Eight M4 cap screws of class 12.9 hold a strain wave gear's thin steel cup to its output hub. Their heads, 7 mm across and 4 mm high, must not dig into the cup. Please design what goes under them.

The datum is the cup's inner floor, on the joint axis. The screws stand on a 32 mm circle, from 22.5° in steps of 45°, and are tightened to about 6 kN each. On the same circle, at 0° and 180°, two 5 mm dowels end just under the floor and must not creep out. The floor is stiff out to 40 mm diameter; beyond that it has to flex freely.

A spinning nut, 18.5 mm over its corners, starts 2.5 mm above the floor. The gear's wave generator starts at 7.5 mm. The space is greased and sealed. Four per machine, 200 a year.

One ring under all eight heads does more than eight loose washers: its solid stretches at 0° and 180° also cover the dowels and keep them in.

Each head presses 6 kN on about 23 mm², some 265 MPa, so the ring is spring steel, which does not sink under that. It is 1.5 mm thick. With the 4 mm heads that makes 5.5 mm, and 2 mm stays free to the wave generator.

The outside is 39.5 mm, a little less than the stiff part of the floor. The screw holes let the ring sit 0.25 mm off centre, and the edge of a 40 mm ring would then press that far out on the floor that has to flex, where a crack could start. Both outer edges are rounded by 0.2 mm, so the ring bears on the floor only out to 39.1 mm. Even off centre it then ends 0.2 mm inside the stiff part, whichever way up it is fitted. The heads reach 39 mm, so they are fully carried when the ring is central; off centre, a head overhangs the flat face by 0.2 mm at most, which is under 2% of its area. The 24 mm bore clears the spinning nut by almost 3 mm all round. The screw holes are 4.5 mm and leave 1.75 mm to the inner edge and 1.5 mm to the outer one.

It is a flat part, so it is laser-cut. Its outer edges are rounded in a lathe, and it is then tumbled to take off burrs that would end up in the gear.

The part in CadQuery (millimetres):

```python
"""Flexspline washer."""

import cadquery as cq

FLEX_BORE = 24
FLEX_PCD = 32
FLEX_WASHER = 1.5
METRIC = {3: (0.5, 2.5, 3.4), 4: (0.7, 3.3, 4.5), 5: (0.8, 4.2, 5.5), 6: (1, 5, 6.6), 8: (1.25, 6.8, 9)}

washer = (
    cq.Workplane("XY")
    .circle(39.5 / 2)  # stays on the floor's stiff 40 even 0.25 off centre
    .extrude(FLEX_WASHER)
    .edges("%CIRCLE")
    .fillet(0.2)  # both outer edges: it fits either way up
    .cut(cq.Workplane("XY").circle(FLEX_BORE / 2).extrude(FLEX_WASHER))
    .cut(
        cq.Workplane("XY")
        .polarArray(FLEX_PCD / 2, 22.5, 360, 8)
        .circle(METRIC[4][2] / 2)
        .extrude(FLEX_WASHER)
    )
)

result = washer
```
